Under a laboratory freezer, each corner of a 2.5 mm steel deck carries either a castor or a levelling foot. This part spreads that load over the deck's corner.

- The deck's flat ends at a bend on two sides. Measure from the corner where those two edges meet: first from the side edge, then from the end edge.
- Rear corners: a castor centred at (106, 69.5) mm, with four M8 bolts on 60 × 80 mm, the 80 running front to back. Its top plate is 85 × 100 mm.
- Front corners: the M16 stud of a foot passes up at (81, 84.5) mm, through a nut welded under the deck. This part lies on top of the deck.
- Left and right corners are mirror images. One part should serve all four.
- A bolted unit begins 156 mm from the side edge.
- Load: up to 1,500 N at a corner, and the wheel touches the floor 36 mm off the castor's centre.
- Room air, with some water on the floor.
- 1,600 a year.

One part has to suit a castor, a foot and both hands, so I make it a flat plate with plain holes that can be turned over. It is 3 mm S235, laser cut, welded to the deck and powder coated with it.

The plate measures 150 × 120 mm. It ends 2 mm from the side bend and 1.5 mm from the end bend, so it carries load out to the folded edges, where the deck is stiffest. Castor and foot stand too far inboard for those edges to take it all, so the open sheet still bends, but less than it would without the plate. On the inboard side it stops 152 mm from the side edge, 4 mm short of the unit.

Four 9 mm holes take the castor's M8 bolts. A 19 mm hole lets the M16 stud through with 1.5 mm all round. In each corner one set of holes stays unused, which costs less than keeping two parts apart. The corners are rounded to 6 mm.

The model, in FreeCAD:

```python
"""Castor pad. The origin is the castor's centre, at mid-thickness; the deck's side edge is at x = 106 and its end edge at y = -69.5."""

import FreeCAD as App
import Part
from FreeCAD import Vector

PAD, PAD_AT, PAD_Y = (150, 120, 3), (29, -8), 145  # a doubler from each foot and rear castor out to the deck's flanges
CASTOR_X = 310
CASTOR_PITCH = (60, 80)
FOOT_X = 335
FOOT_Y = 160
NUT_HOLE_16 = 19
CLEAR_8 = 9

length, width, thickness = PAD
bottom = -thickness / 2

pad = Part.makeBox(
    length, width, thickness, Vector(PAD_AT[0] - length / 2, PAD_AT[1] - width / 2, bottom)
)
corners = [e for e in pad.Edges if abs(e.tangentAt(e.FirstParameter).z) > 0.99]
pad = pad.makeFillet(6, corners)

holes = [
    Part.makeCylinder(CLEAR_8 / 2, thickness + 2, Vector(x, y, bottom - 1))
    for x in (-CASTOR_PITCH[0] / 2, CASTOR_PITCH[0] / 2)
    for y in (-CASTOR_PITCH[1] / 2, CASTOR_PITCH[1] / 2)
]
holes.append(
    Part.makeCylinder(
        NUT_HOLE_16 / 2, thickness + 2, Vector(FOOT_X - CASTOR_X, FOOT_Y - PAD_Y, bottom - 1)
    )
)

result = pad.cut(holes)
Part.show(result)
```
